I need the iron for a 50 Hz autotransformer in a house-sized voltage stabiliser. The windings put up to 1.07 V on each turn, and the iron must not saturate at that.

Insulation, windings and leads add 18 mm on the rim, 18 mm in the eye and 14 mm on each face. Finished, the transformer has to pass a 230 mm mouth, be at most 105 mm high, and keep an eye of at least 60 mm for a bolt and cooling air. The iron may weigh 12 kg at most, because people lift the unit onto a wall. It runs hot, around 100 °C, and hums in a hallway, so it must be solid. 3,000 a year.

An eye for a bolt and air suggests a ring, and a ring suits grain-oriented strip: the flux follows the grain all the way, with no joints to hum.

Taking off the windings leaves an outside of 194 at most, a bore of 96 at least and a height of 77 at most. I choose 190, 100 and 70. The section is 45 x 70 = 3,150 mm², so the flux density is 1.07/(4.44 x 50 x 0.00315) = 1.53 T. It is a little more in the steel itself, as the strip does not fill the section completely, but still short of saturation. The volume of 1,435 cm³ weighs 11 kg.

The strip is 0.3 thick and 70 wide, wound under tension on a mandrel in about 150 turns. The last turn is spot-welded. Annealing then removes the winding stress, which would otherwise raise the losses.

The model, in OpenSCAD:

```openscad
// Core.

$fn = 180;

core_inner = 50;
core_outer = 95;
core_height = 70;

// Section of a ring about z.
module ring_section(inner, outer, height) {
    translate([inner, -height / 2])
        square([outer - inner, height]);
}

rotate_extrude()
    ring_section(core_inner, core_outer, core_height);
```
